Axle for the cutting wheel of a hand-held pipe cutter. The wheel turns on it; the axle itself stands still and comes out on site when the wheel is changed.

- The fork is 18 mm wide, with 6 mm holes in both arms and a wheel hub 8 mm wide between them.
- One arm has a hexagonal socket, 10.4 mm across flats and 0.8 mm deep, to stop rotation. The hole's mouth there is countersunk by 0.5 mm.
- On the far side, a DIN 6799 clip of size 5 (0.7 mm thick) retains it.
- Nothing may stand more than 13 mm from the fork's middle plane.
- Load: 1.5 kN across the axle at the hub, with grit about.
- 8,000 a year.

The pin has to slip out by hand yet not turn, so it gets a loose fit and a hexagon head. The shank is 5.96 mm, 0.04 mm under the holes. The head is 10 mm across flats and 3 mm high, and drops into the socket.

From the socket's floor to the far face is 17.2 mm. The clip groove starts at 17.5 mm, so the clip snaps in with 0.3 mm to spare. The shank is 20 mm long and ends 11.8 mm from the middle plane; a 0.4 mm chamfer leads it in.

With half the load in each arm, bending is about 750 N × 4.5 mm on a section of 20.8 mm³, or 160 MPa. Wear matters more than strength. I choose case-hardening steel 16MnCr5: cold-headed with a 0.5 mm radius under the head, the groove rolled, then case-hardened, ground and blackened.

The part in FreeCAD (millimetres):

```python
"""Wheel pin, drawn from the underside of its head, which lies 8.2 mm from the fork's middle plane; the shank points to -Z."""

import math
import FreeCAD as App
import Part
from FreeCAD import Vector

SLIDE_W = 18
SOCKET_DEPTH = 0.8
AXLE_D, AXLE_L, AXLE_LEAD = 5.96, 20, 0.4
HEAD_AF, HEAD_H, HEAD_BEVEL, HEAD_R = 10, 3, 30, 0.5
WHEEL_CLIP = (5, 11, 0.7)  # DIN 6799: groove, outside, thickness
CLIP_PLAY, AXLE_PLAY = 0.05, 0.3
HEAD_Z = SLIDE_W / 2 - SOCKET_DEPTH
WHEEL_CLIP_AT = HEAD_Z + SLIDE_W / 2 + AXLE_PLAY
DOWN = Vector(0, 0, -1)


def tan(degrees):
    return math.tan(math.radians(degrees))


bevel = Part.makeCone(HEAD_AF / 2 + HEAD_H / tan(HEAD_BEVEL), HEAD_AF / 2 - 0.05, HEAD_H)
corner_r = HEAD_AF / 2 / math.cos(math.pi / 6)
corners = [
    Vector(corner_r * math.cos(i * math.pi / 3), corner_r * math.sin(i * math.pi / 3), 0)
    for i in range(6)
]
hexagon = Part.Face(Part.makePolygon(corners + corners[:1]))
head = hexagon.extrude(Vector(0, 0, HEAD_H)).common(bevel)

axle = Part.makeCylinder(AXLE_D / 2, AXLE_L, Vector(0, 0, 0), DOWN)
axle = axle.makeChamfer(
    AXLE_LEAD, [e for e in axle.Edges if abs(e.CenterOfMass.z + AXLE_L) < 1e-4]
)

groove_top = Vector(0, 0, -WHEEL_CLIP_AT)
groove_w = WHEEL_CLIP[2] + CLIP_PLAY
groove = Part.makeCylinder(AXLE_D, groove_w, groove_top, DOWN).cut(
    Part.makeCylinder(WHEEL_CLIP[0] / 2, groove_w, groove_top, DOWN)
)

pin = head.fuse(axle)
neck = [
    e for e in pin.Edges if isinstance(e.Curve, Part.Circle) and abs(e.CenterOfMass.z) < 1e-4
]
pin = pin.makeFillet(HEAD_R, neck).cut(groove)

result = pin
Part.show(result)
```
